- A drone stands on two metal skid tubes. This part covers each tube's end, softens landings and spares café floors.
- The tube is 22 mm in outside diameter, with a plain, open, square-cut end. It runs level.
- Keep at least 7 mm of soft material between tube and ground.
- Cover at least the last 110 mm of the tube, and close its open end.
- Load: 54 N each at rest, about three times that in a hard landing.
- It must stay on when the drone slides on paving, yet crews should be able to replace it by hand.
- Paving, gravel, rain and sun.
- 400 a year.

Crews must be able to change it by hand, so nothing but its own stretch holds it. The bore is 20 mm for a 22 mm tube. Stretched by a tenth over 126 mm of length, the foam grips all round, and there is no screw or clip to lose.

The sleeve is 130 mm long and 40 mm in diameter. About 9 mm of foam lies between tube and ground where the sleeve touches down. The last 4 mm are solid and close the tube's end, so dirt stays out and the sharp edge is covered.

Being round, it has no right way up, and a worn foot can be turned to a fresh side. Four grooves, 2 mm deep and 32 mm apart, run round it, and their outer edges are rounded by 2 mm. Under the grooves (36 - 22) / 2 = 7 mm of foam covers the tube, so on gravel, where a stone can reach into a groove, the foot still keeps the 7 mm asked for. Grooves 3 mm deep would leave 6 mm and miss it by 1 mm.

It is pressed from foam in a two-part mould round a core, which is drawn out of the open end. At 400 a year a small mould pays, and it leaves a closed skin that takes up less water than cut foam.

CAD program (build123d, mm):

```python
"""Foot."""

from functools import cache
from build123d import *

SLEEVE_L, SLEEVE_D, SLEEVE_BORE, SLEEVE_END, GROOVE_D, GROOVE_W, GROOVE_PITCH = 130, 40, 20, 4, 36, 6, 32


def facing(origin, z_dir, x_dir=None):
    return Plane(origin=origin, x_dir=x_dir, z_dir=z_dir).location


@cache
def foot_blank():
    with BuildPart() as part:
        with BuildSketch(Plane.XY) as section:
            Rectangle(SLEEVE_L, SLEEVE_D / 2, align=(Align.CENTER, Align.MIN))
            with Locations((0, GROOVE_D / 2)):
                with GridLocations(GROOVE_PITCH, 0, 4, 1):
                    Trapezoid(GROOVE_W + 3, 4, 110, align=(Align.CENTER, Align.MIN), mode=Mode.SUBTRACT)
            fillet(section.vertices().group_by(Axis.Y)[-1], 2)
        revolve(axis=Axis.X)
    return part.part


with BuildPart() as part:
    add(foot_blank())
    with Locations(facing((-SLEEVE_L / 2, 0, 0), (-1, 0, 0))):
        Hole(SLEEVE_BORE / 2, SLEEVE_L - SLEEVE_END)  # stretched over the skid

result = part.part
```
